The controller of a desktop robot lies in a tray on its upper arm. This cover closes the tray's lower half and carries the cooling fan. Stations are in mm along the arm from the shoulder; heights are above the tray's rim.
- The tray's half width is 57.5 less 0.045 per mm of station, with 2 mm walls. Its rear wall has 2.4 holes, 6 below the rim, at stations 58 and 146.
- Other covers begin below station 43 and above 157.
- Fan: 60 × 60 × 10, holes on a 50 square, centred at station 78. A 67 mm square grille closes it from outside, and a step under it, 62.7 square and 1.2 deep, centres it; its four posts reach 4 below its seat to the fan's face and take 2.2 × 19 screws through the fan, in pilot holes 5.1 deep.
- A snap-in network socket, body 13.5 × 15 and 21 deep, sits in the rear wall at station 118, height 10.5.
- Plugs and leads rise to height 15.
- It comes off with a screwdriver. 100 are needed yearly.

The roof's inside is at height 16, just above the leads. Walls are 2 mm, save in the raised part of the roof. The piece is sintered in PA12, standing on end to keep its face flat; at 100 a year a mould for this shape would not pay.

The fan stands on the roof in a box, 67 square outside and 63 inside, over a 57 mm opening. Four posts under the roof give the fan screws their seats, and put the tip of a 19 mm screw 0.6 mm short of the end of the grille's pilot hole. So the same four screws hold fan and grille, and no head shows.

Four tongues reach down inside the tray. The rear two are 5 mm thick and take the screws through the tray's wall; the front two only locate the cover, with 0.3 mm of play. Two screws thus free the cover.

The network socket's opening is 13.8 × 15.3. The rear part of the roof is raised by 3.5 mm and is solid, 5.5 mm thick; the socket's opening reaches 1.4 mm up into it. A bead runs along the upper seam.

The model, in FreeCAD:

```python
"""Fan cover. y is the station, z is 133 at the tray's rim, and the rear is toward -x. The shell is the tray."""

import math
import FreeCAD as App
import Part
from FreeCAD import Vector

WALL = 2
PLAY = 0.3
SMALL_PILOT = 1.7
SHELL_RIM = 133
COVER_START, COVER_SEAM, COVER_FACE, WEDGE_FACE, TONGUE_LEVEL, TONGUES = 43, 157, 151, 154.5, 127, (58, 146, 170, 285, 306)
FAN_AT = (0, 78)
FAN_SIDE = 60
FAN_HOLES = 50
FAN_BOX = 67
FAN_BOX_FACE = 167
FAN_SCREW_SEAT = 146.5
NETWORK_AT, NETWORK_LEVEL, NETWORK_BODY = 118, 143.5, (13.5, 15, 21)  # the network socket in the rear wall of the fan cover


def square(side, centre=(0, 0)):
    """Places at the corners of a square."""
    return [(centre[0] + s * side / 2, centre[1] + t * side / 2) for s in (-1, 1) for t in (-1, 1)]


def mirrored(half):
    """A closed outline from its right half."""
    return half + [(-x, y) for x, y in half[::-1] if x]


def boss(d, low, high, at):
    return [Part.makeCylinder(d / 2, high - low, Vector(x, y, low)) for x, y in at]


def block(x0, x1, y0, y1, z0, z1):
    return Part.makeBox(x1 - x0, y1 - y0, z1 - z0, Vector(x0, y0, z0))


def rounded_block(side, radius, low, high):
    """A square block around the fan's axis, with round upright edges."""
    x, y = FAN_AT
    box = block(x - side / 2, x + side / 2, y - side / 2, y + side / 2, low, high)
    return box.makeFillet(radius, [e for e in box.Edges if e.BoundBox.ZLength > 1])


def outline(points, v):
    """The corners of a section at station v; a third number chamfers its corner."""
    corners = []
    for k, point in enumerate(points):
        here = Vector(point[0], v, point[1])
        if len(point) > 2:
            for p in (points[k - 1], points[(k + 1) % len(points)]):
                toward = Vector(p[0], v, p[1]) - here
                toward.normalize()
                corners.append(here + toward * point[2])
        else:
            corners.append(here)
    return corners


def face(corners):
    return Part.Face(Part.makePolygon(corners + corners[:1]))


def loft(first, last):
    """A solid with flat sides between two sections."""
    sides = [face([first[k - 1], first[k], last[k], last[k - 1]]) for k in range(len(first))]
    return Part.Solid(Part.Shell([face(first), face(last)] + sides))


def shell_half(v):
    return 57.5 - 0.045 * v


def cover_half(v):
    return 54.3 - 0.076 * v


def wall_place(x, v, z, lean, side):
    """On a leaning side wall, with z outward."""
    turn = App.Rotation(Vector(0, 0, 1), side * lean) * App.Rotation(Vector(0, 1, 0), side * 90)
    return App.Placement(Vector(side * x, v, z), turn).toMatrix()


def side_place(v, side=-1):
    """On the tapering wall of the arm shell, with z outward."""
    lean = math.degrees(math.atan(shell_half(0) - shell_half(1)))
    return wall_place(shell_half(v), v, TONGUE_LEVEL, lean, side)


def tongues(stations):
    """Reach down inside the shell; the rear ones take its screws"""
    high = SHELL_RIM + 1 - TONGUE_LEVEL
    pilot = Part.makeCylinder(SMALL_PILOT / 2, WALL + 5, Vector(0, 0, -WALL - 5))
    rear = block(-4, high, -4, 4, -WALL - 5, -WALL).cut(pilot)
    front = block(-high, 0, -4, 4, -WALL - 3, -WALL - PLAY)
    return [rear.transformed(side_place(v)) for v in stations] + [front.transformed(side_place(v, 1)) for v in stations]


def cover_section(v):
    half, edge = cover_half(v), shell_half(v)
    return outline(mirrored([(edge, SHELL_RIM), (edge, SHELL_RIM + WALL), (half, SHELL_RIM + WALL), (half, COVER_FACE)]), v)


def cover_room(v):
    return outline(mirrored([(cover_half(v) - WALL, SHELL_RIM - 1), (cover_half(v) - WALL, COVER_FACE - WALL)]), v)


def crease(v):
    """The slanting edge of the raised panel."""
    return 52.6 - 0.262 * v


def raised_panel(start, end):
    sections = [outline([(-cover_half(v), COVER_FACE), (crease(v) + 0.5, COVER_FACE), (crease(v), WEDGE_FACE), (-cover_half(v), WEDGE_FACE, 1.5)], v) for v in (start, end)]
    return loft(*sections)


COVER_LEAN = math.degrees(math.atan(cover_half(0) - cover_half(1)))
NETWORK_PLACE = wall_place(cover_half(NETWORK_AT), NETWORK_AT, NETWORK_LEVEL, COVER_LEAN, -1)

start, end = COVER_START + PLAY, COVER_SEAM
cover = loft(cover_section(start), cover_section(end))
panel = raised_panel(FAN_AT[1], end)
step = block(-cover_half(start) + 4, -20, start, FAN_AT[1], COVER_FACE, COVER_FACE + 1)
half = cover_half(end - 2) + 1.2  # bead along the seam
bead = face(outline([(-half, SHELL_RIM + 1), (half, SHELL_RIM + 1), (half, COVER_FACE + 1.2), (crease(end) + 2, COVER_FACE + 1.2), (crease(end) + 1, WEDGE_FACE + 1.2), (-half, WEDGE_FACE + 1.2, 1.5)], end)).extrude(Vector(0, -4, 0))
fan_box = rounded_block(FAN_BOX, 6, COVER_FACE, FAN_BOX_FACE - WALL)
cover = cover.fuse([panel, step, bead, fan_box]).removeSplitter()

cover = cover.cut(loft(cover_room(start - 1), cover_room(end + 1)))
cover = cover.cut(rounded_block(FAN_BOX - 2 * WALL, 4, COVER_FACE, FAN_BOX_FACE))
cover = cover.fuse(boss(7, FAN_SCREW_SEAT, COVER_FACE, square(FAN_HOLES, FAN_AT))).removeSplitter()
cover = cover.cut(boss(FAN_SIDE - 3, SHELL_RIM, COVER_FACE, [FAN_AT]))
cover = cover.cut(boss(2.4, FAN_SCREW_SEAT, COVER_FACE, square(FAN_HOLES, FAN_AT)))

high, wide = ((size + PLAY) / 2 for size in NETWORK_BODY[:2])
cover = cover.cut(block(-high, high, -wide, wide, -NETWORK_BODY[2] - 1, 1).transformed(NETWORK_PLACE))
cover = cover.fuse(tongues(TONGUES[:2])).removeSplitter()

result = cover
Part.show(result)
```
